- First gear of a small camera's tilt drive, on the gear motor's shaft.
- Shaft: 2 diameter with a flat 0.5 from its axis; it ends 3.4 ahead of the motor's face.
- Mating gear: nylon, 13 teeth, module 0.5, 20° pressure angle, axis 6.25 away, its teeth 1.4 to 3.4 ahead of the motor's face.
- Pocket: 1.2 to 3.6 ahead of the motor's face, with a wall 3.9 from the shaft's axis.
- Torque: 6 mN·m in use, 15 when the head is held or meets a stop. It runs dry, in both directions.
- 200,000 a year.

The centre distance settles the tooth count: 2 × 6.25 / 0.5 = 25 teeth in all, less the mate's 13, leaves 12. Acetal runs dry against nylon with little wear, and a gear this small is moulded complete with its bore.

The face is 2 mm wide, the same as the mate's. At 15 mN·m the tooth force is 15 / 3 = 5 N. Taken at the tip of one tooth, 1.08 high and 0.66 thick at its root, it gives 6 × 5 × 1.08 / (2 × 0.66²) = 37 MPa, a short load well under acetal's yield. In use it is 15 MPa.

The bore copies the shaft's D, 0.02 smaller, so the flat drives and the press fit holds the gear in place. A 0.3 chamfer starts the shaft. Teeth are thinned by 0.04 for backlash, and the tips stop at 6.9 diameter, clear of the pocket's wall.

The part in build123d (millimetres):

```python
"""Tilt pinion. z = 0 is its end toward the motor, 1.4 ahead of the motor's face; +z points away from the motor."""

from math import acos, cos, degrees, hypot, pi, radians, sin, tan
from build123d import *

LEAD = 0.3
GEAR_WIDTH = 2
TILT_MODULE = 0.5
TILT_PINION_TEETH = 12
AXLE_D = 2
AXLE_FLAT = 0.5
TILT_THINNING = 0.04


def polar(radius, angle, centre=(0, 0)):
    return centre[0] + radius * cos(radians(angle)), centre[1] + radius * sin(radians(angle))


def outline(corners, z=0.0, inset=0.0, curve=(0, 0)):
    """A closed wire at height z through corners (x, y) or (x, y, radius), moved in by inset. The corners from curve[0] to curve[1] lie on one spline."""
    points = [Vector(c[0], c[1], z) for c in corners]
    ways = [(b - a).normalized() for a, b in zip(points, points[1:] + points[:1])]
    hand = 1 if sum(a.cross(b).Z for a, b in zip(points, points[1:] + points[:1])) > 0 else -1
    edges, ends = [], []
    for k, corner in enumerate(corners):
        into, out = ways[k - 1], ways[k]
        point = points[k] + Vector(0, 0, hand).cross(into + out) * (inset / (1 + into.dot(out)))
        if len(corner) < 3:
            ends.append((point, None, point))
            continue
        radius = max(corner[2] - inset * (1 if into.cross(out).Z * hand > 0 else -1), 0.2)
        half_turn = acos(into.dot(out)) / 2
        middle = point + (out - into).normalized() * radius * (1 / cos(half_turn) - 1)
        ends.append((point - into * radius * tan(half_turn), middle, point + out * radius * tan(half_turn)))
    for k, (start, middle, end) in enumerate(ends):
        if middle is not None:
            edges.append(Edge.make_three_point_arc(start, middle, end))
        if not curve[0] <= k < curve[1]:
            edges.append(Edge.make_line(end, ends[(k + 1) % len(ends)][0]))
        elif k == curve[0]:
            through = [e[0] for e in ends[k:curve[1] + 1]]
            leads = [ways[k - 1] * (through[1] - through[0]).length, ways[curve[1]] * (through[-1] - through[-2]).length]
            edges.append(Edge.make_spline(through, leads, parameters=list(range(len(through))), scale=False))
    return Wire(edges)


def prism(corners, z0, z1, draft=0.0, inset=0.0, curve=(0, 0)):
    """The outline at z0, drawn to z1 and narrowing by draft."""
    base = outline(corners, z0, inset, curve)
    if not draft:
        return Solid.extrude(Face(base), (0, 0, z1 - z0))
    return Solid.make_loft([base, outline(corners, z1, inset + abs(z1 - z0) * tan(radians(draft)), curve)], ruled=True)


def block(x0, x1, y0, y1, z0, z1, draft=0.0, radius=0.0):
    return prism([(x, y, radius) if radius else (x, y) for x, y in ((x0, y0), (x1, y0), (x1, y1), (x0, y1))], z0, z1, draft)


def peg(at, d, z0, z1, draft=0.0):
    """A boss, or the pin of a hole: d across at z0, narrowing toward z1."""
    base, height = Plane((at[0], at[1], z0), z_dir=(0, 0, z1 - z0)), abs(z1 - z0)
    return Solid.make_cone(d / 2, d / 2 - height * tan(radians(draft)), height, base) if draft else Solid.make_cylinder(d / 2, height, base)


def rim(shape, at, z, reach):
    """The edges at height z within reach of at: the mouth of a hole, or the tip of a pin."""
    return [e for e in shape.edges() if all(abs(p.Z - z) < 1e-4 and hypot(p.X - at[0], p.Y - at[1]) < reach for p in (e @ 0, e @ 0.4, e @ 1))]


def gear_outline(teeth, module, shift=0.0, thinning=0.05, addendum=1.0):
    """Involute teeth of 20 degrees, the first one on +x."""
    pitch = teeth * module / 2
    base, tip, root = pitch * cos(radians(20)), pitch + (addendum + shift) * module, pitch - (1.25 - shift) * module
    involute = lambda r: tan(acos(base / r)) - acos(base / r) if r > base else 0
    half = lambda r: degrees((module * (pi / 2 + 2 * shift * tan(radians(20))) - thinning) / (2 * pitch) + involute(pitch) - involute(r))
    edges = []
    for k in range(teeth):
        at = lambda r, side, tooth=k: Vector(*polar(r, 360 * tooth / teeth + side * half(r)))
        middle = (2 * base + tip) / 3
        edges += [Edge.make_line(at(root, -1), at(base, -1)), Edge.make_three_point_arc(at(base, -1), at(middle, -1), at(tip, -1)),
                  Edge.make_line(at(tip, -1), at(tip, 1)), Edge.make_three_point_arc(at(tip, 1), at(middle, 1), at(base, 1)),
                  Edge.make_line(at(base, 1), at(root, 1)), Edge.make_line(at(root, 1), at(root, -1, k + 1))]
    return Face(Wire(edges))


def d_shaft(tighter, z0, z1):
    """The gear motor's 2 mm shaft with its flat."""
    return peg((0, 0), AXLE_D - tighter, z0, z1) & block(-3, 3, -3, AXLE_FLAT - tighter / 2, z0, z1)


with BuildPart() as gear:
    extrude(gear_outline(TILT_PINION_TEETH, TILT_MODULE, thinning=TILT_THINNING, addendum=0.9), GEAR_WIDTH, dir=(0, 0, 1))
    add(d_shaft(0.02, 0, GEAR_WIDTH), mode=Mode.SUBTRACT)
    chamfer(rim(gear.part, (0, 0), 0, AXLE_D / 2), LEAD)

result = gear.part
```
